Service staff test a breaker by tripping it from the front. They need a push button that reaches down through the closed cover to an arm on the trip bar.

Heights are from the arm's upper face at rest. The cover's front is at 32.2 mm. A round guide, 4.1 mm in bore, runs through the cover from there down to 21.2 mm. The button should be level with the front at rest, so that it isn't knocked by accident, and must not fall out forward.

The arm's contact point is 15 mm from the trip bar's axis. It sinks 2.6 mm as the bar turns 10° to its stop, and the trip bar's spring lifts it again. Tripping takes an estimated 40 N mm at the bar, so about 2.7 N here.

The lower end stands in a chamber with 400 V parts and switching arcs. The button goes in from behind, before the cover is fitted. It must be easy to find. 40,000 a year, please.

A finger or tool touches one end while the other stands among live parts, so the button is plastic throughout: flame-retardant nylon with 30 % glass, moulded in red.

It is a plain rod, 3.8 mm thick and 32.2 mm long, which fills the distance from arm to cover front. In the 4.1 mm bore it has 0.3 mm of play, and the 11 mm long guide keeps it upright. It starts level with the front and sinks into that bore, where a fingertip hardly enters, so staff press it with a screwdriver or pin less than 4 mm thick.

A 5.6 mm collar, 2 mm thick, lies just under the guide. It is too large for the bore, so the button can't come out at the front. The trip bar's spring holds it there, and the button needs no spring of its own.

The foot is rounded to 1.5 mm, because the arm tilts by 10° beneath it. The top edge has a 0.6 mm radius.

The mould parts along the rod's axis. The rod lies in it, so no deep, narrow bore has to release it and it needs no taper in the guide. The gate is on the collar, away from the sliding surface.

CAD program (CadQuery, mm):

```python
"""Trip button. Trips the breaker for a test. The trip spring holds the trip bar against its foot, and its collar against the cover.

Z from the breaker's back, toward the front: the arm's upper face at rest is at 34.8.
"""

import cadquery as cq

FACE = 67
TRIP_AT = (-33, 32)
TRIP_ARM_T = 2.8
TRIP_BUTTON_D = 3.8
TRIP_BUTTON_COLLAR = (5.6, 2)
TRIP_BUTTON_GUIDE = 56

foot = TRIP_AT[1] + TRIP_ARM_T

button = (
    cq.Workplane("XY", origin=(0, 0, foot))
    .circle(TRIP_BUTTON_D / 2)
    .extrude(FACE - foot)
    .faces("<Z").edges().fillet(1.5)
    .faces(">Z").edges().fillet(0.6)
)

collar = (
    cq.Workplane("XY", origin=(0, 0, TRIP_BUTTON_GUIDE - TRIP_BUTTON_COLLAR[1]))
    .circle(TRIP_BUTTON_COLLAR[0] / 2)
    .extrude(TRIP_BUTTON_COLLAR[1])
)

result = button.union(collar)
```
